- This rod carries the vial magnet of a syringe tool, and lets the tool's foot move on without it to strip the vial off.
- Datum: the tool's top face, z up, with the rod at its lowest.
- Tool: reamed 6 mm bore from z 0 down to −58 or −68. A DIN 6799 clip, size 5, stops the rod on the top face; from there it rises up to 71 mm.
- Magnet holder: reamed 4 mm bore, bonded on at z −138 to −136.
- Foot: 7 thick, reamed 4 mm bore, its top at z −138. It runs 8 mm further down alone and must stay on the rod.
- Needle guide: 3 thick, 4.4 mm hole. A spring of 4.4 mm bore holds it up against a stop at z −113; it slides down 16 mm.
- Axial pull up to 8 N; solvent vapour. 800 a year.

Two bore sizes and one stop make this a stepped rod. I turn it from 303 stainless, which machines freely and stands solvent vapour, and grind the running diameters to 5.96 and 3.96, 0.04 under the reamed bores.

The thick part runs from 3.5 mm above the tool's top face to z −113, where its shoulder stops the needle guide. With the rod 71 mm up, 42 mm of it still lie in the tool's bore. A groove, 0.75 wide and 5 mm across, takes the clip at z 0.

The thin part ends at z −149. When the foot has run its 8 mm, its top is at −146, so 3 mm of rod are still in it; less the 0.3 mm lead-ins of rod and foot, 2.4 mm guide it. Both ends are chamfered to enter their bores. The rod is passivated.

The part in build123d (millimetres):

```python
"""Stay rod, drawn 8 mm lower than in the brief: the tool's top face lies at z -8 here."""

from build123d import *

LEAD_IN = 0.3
STRIP_STROKE = 8
ROD_D = 6
STAY_ROD_TOP = 3.5 - STRIP_STROKE
STAY_ROD_THIN = 4
CLIP_GROOVE = (5, 0.75)
ROD_PLAY, STAY_ROD_END = 0.04, -157  # play: the rod is ground so much under its reamed bores
UPPER_GUIDE_Z = (-124, -121)


def outline(*corners):
    """A closed outline through (x, y) corners; a third number rounds that corner."""
    points = [c[:2] for c in corners]
    area = sum(a[0] * b[1] - a[1] * b[0] for a, b in zip(points, points[1:] + points[:1]))
    with BuildSketch() as sketch:
        Polygon(*(points if area > 0 else points[::-1]), align=None)
    return rounded(sketch.sketch, *[c for c in corners if len(c) == 3])


def rounded(shape, *corners):
    """The sketch with the corner nearest to each (x, y, radius) rounded."""
    face = shape.face()
    for x, y, r in corners:
        face = face.fillet_2d(r, [face.vertices().sort_by_distance((x, y, 0))[0]])
    return Sketch([face])


def turned(*profile, mode=Mode.ADD):
    """Revolves (radius, z) corners about z."""
    revolve(Plane.XZ * outline(*profile).face(), Axis.Z, mode=mode)


ROD_R = (ROD_D - ROD_PLAY) / 2


def clip_groove(z):
    (d, width), r = CLIP_GROOVE, ROD_R
    return (r, z), (d / 2, z), (d / 2, z + width), (r, z + width)


r, thin, low = ROD_R, (STAY_ROD_THIN - ROD_PLAY) / 2, STAY_ROD_END
with BuildPart() as rod:
    turned((0, low), (thin - LEAD_IN, low), (thin, low + LEAD_IN), (thin, UPPER_GUIDE_Z[1]), (r, UPPER_GUIDE_Z[1]),
           *clip_groove(-STRIP_STROKE), (r, STAY_ROD_TOP - 0.8), (r - 0.8, STAY_ROD_TOP), (0, STAY_ROD_TOP))

result = rod.part
```
